The slider moves two contact bridges in an auxiliary block and shows from the front whether its contactor is in. 60,000 a year, three per starter. Zero is the centre of the contactor's middle pole, on its front cover; x right, y up, z out. Positions are at rest; the stroke is 5.5 mm inwards.

- Drive: the contactor's T-head, 4 x 4 mm, z 7.5 to 9.5, on a neck 2 mm wide and 2 mm long. The block slides down over it, and the two must then couple; the head's upper and lower rear edges have a lead-in, 0.6 mm deep over 1 mm.
- Bridges: brass, 3.6 x 10.5 x 0.8 mm with a 1.6 mm hole, at x −13.2 and −4.4, rear face at z 22.4. Each has a spring 3 mm outside, 7.2 mm long as fitted, and must yield 1.5 mm.
- Return spring: 4 mm outside, 3.5 inside, at x 5.6, from z 16 to 28.5.
- Guide: a slot 4.4 mm wide, x −16.5 to 3.4. In front of the return spring there is room to x 7.8.
- Block cover: rear face at z 38.5, front at 40, with a 4.8 x 3 mm window at x −8.8.

The slider has to run freely with 0.2 mm on each side, so it is moulded in glass-filled PBT, which hardly swells in damp air as nylon does.

It is a plate 4 mm thick. The T-slot and both bridge windows open through the thickness, so the mould parts on the middle plane and needs no slides.

The T-slot is 4.4 mm wide for the 4 mm head, and open above and below, so it couples as the block slides down. Off the contactor, the return spring pushes a post against the block's cover. That post stands only 0.2 mm short of the cover in service, so the slot stays within 0.2 mm of its place, and the head's lead-in takes up the rest.

Each window is 8 mm high: 0.8 for the bridge and 7.2 for its spring. Pegs of 1.4 mm on both sills keep bridge and spring central.

The flag, 4.3 x 2.5 mm, ends 0.2 mm below the cover's front at rest and sinks 5.5 mm when the contactor closes.

The part in CadQuery (millimetres):

```python
"""Slider. Its front end is the position flag. Off the contactor its post rests on the block's cover, which keeps
the T-slot in line with the contactor's T-head as the block slides on.
Here z counts from the mounting panel, 97 mm behind the brief's zero on the front cover."""

import cadquery as cq

LATCH_PLAY = 0.2
STROKE, OVERTRAVEL = 5.5, 1.5
GAP = STROKE - OVERTRAVEL
HEAD_Z = (102.5, 104.5, 106.5)
SHEET = 0.8
AUX_TIP_T = 0.8
AUX_W = 3.6
AUX_WINDOW = 8
SLIDER_Y = 2
AUX_RISE = SHEET + 2 * AUX_TIP_T + GAP  # from a make contact's seat to its bridge's sill
BLOCK_TOP = 135.5
BLOCK_FRONT = 137
BLOCK_PITCH = 8.8
FLAG_X = -8.8
BLOCK_POLES = [FLAG_X - BLOCK_PITCH / 2, FLAG_X + BLOCK_PITCH / 2]
BLOCK_FLOOR = 113
BLOCK_SPRING_X = 5.6
BLOCK_SPRING_SEAT = 125.5
BLOCK_SILL = BLOCK_FLOOR + AUX_RISE


def mirrored(half):
    """An outline from its right half."""
    return half + [(-x, y) for x, y in reversed(half)]


def block(x, width, depth, start, end):
    return cq.Workplane("XY", origin=(x, 0, start)).rect(width, depth).extrude(end - start)


def post(x, d, start, end):
    return cq.Workplane("XY", origin=(x, 0, start)).circle(d / 2).extrude(end - start)


def aux_window(body, x, sill):
    """Window for a control bridge, with a peg on each sill for the bridge and its spring."""
    return (
        body.cut(block(x, AUX_W + 0.5, 10, sill, sill + AUX_WINDOW))
        .union(post(x, 1.4, sill, sill + 2.6))
        .union(post(x, 1.4, sill + AUX_WINDOW, sill + AUX_WINDOW - 2.6))
    )


left, rear, front = BLOCK_POLES[0] - 3.1, BLOCK_SILL - 1.4, BLOCK_SILL + AUX_WINDOW + 1.6
neck, head, top = HEAD_Z
foot = [(2.8, rear + 1), (2.8, top + 2), (3.2, top + 2), (3.2, neck + 0.5), (1.2, neck + 0.5), (1.2, head), (2.2, head), (2.2, top + 0.4)]
wing = [(left, rear), (2.8, rear), (2.8, BLOCK_SPRING_SEAT), (BLOCK_SPRING_X + 2, BLOCK_SPRING_SEAT), (BLOCK_SPRING_X + 2, front), (left, front)]

slider = (
    cq.Workplane("XZ")
    .polyline(wing).close()
    .extrude(SLIDER_Y, both=True)
    .union(cq.Workplane("XZ").polyline(mirrored(foot)).close().extrude(SLIDER_Y, both=True))
    .union(block(BLOCK_SPRING_X, 2, 2 * SLIDER_Y, front, BLOCK_TOP - LATCH_PLAY))
    .union(block(FLAG_X, 4.3, 2.5, front, BLOCK_FRONT - 0.2))
    .faces(">Z").edges().chamfer(0.5)
    .union(post(BLOCK_SPRING_X, 3.1, BLOCK_SPRING_SEAT, BLOCK_SPRING_SEAT - 1.5))
)
for x in BLOCK_POLES:
    slider = aux_window(slider, x, BLOCK_SILL)

result = slider
```
